- Passes rearward thrust from a gear wheel to a ball bearing on a gearbox's output shaft.
- Shaft: 35 mm diameter here.
- Wheel: hub face 60 mm across, with a 40 mm bore chamfered by 1 mm.
- Bearing: 35 x 72 x 17. Its inner ring is about 46.8 mm across the face; cage and outer ring must stay untouched.
- Distance from hub face to inner ring: 4 mm.
- Thrust 1.0 kN. Shaft, wheel and inner ring turn together at 55 rpm, in oil.
- 3,000 a year.

The hub is wider than the bearing's inner ring and would lie right over the cage if the two met directly. A plain ring 4 mm long keeps them apart.

Its outside is 46 mm, just under the inner ring's 46.8 mm, so it can't reach the cage. Its bore is 35.1 mm, which slides over the shaft.

On the wheel side it touches only outside the hub's chamfer, from 42 mm to about 45.4 mm across. That leaves a little over 200 mm² beside the keyway, so 1.0 kN gives about 5 MPa. C45 carries that without hardening.

The ring is turned from tube. The two end faces must be parallel, or they would tilt the bearing ring. Edges have 0.3 mm chamfers.

CAD program (FreeCAD, mm):

```python
"""Spacer."""

import FreeCAD as App
import Part
from FreeCAD import Vector

SPACER = (35.1, 46, 4)  # bore, d, width


def turned(outline):
    """A closed outline revolved about Z."""
    points = [Vector(r, 0, z) for r, z in outline]
    half = Part.Face(Part.makePolygon(points + [points[0]]))
    return half.revolve(Vector(0, 0, 0), Vector(0, 0, 1), 360)


def tube(bore, d, width, inner, outer):
    """A ring with its inner and outer edges chamfered."""
    return turned([
        (bore / 2 + inner, 0),
        (bore / 2, inner),
        (bore / 2, width - inner),
        (bore / 2 + inner, width),
        (d / 2 - outer, width),
        (d / 2, width - outer),
        (d / 2, outer),
        (d / 2 - outer, 0),
    ])


result = tube(*SPACER, 0.3, 0.3)
Part.show(result)
```
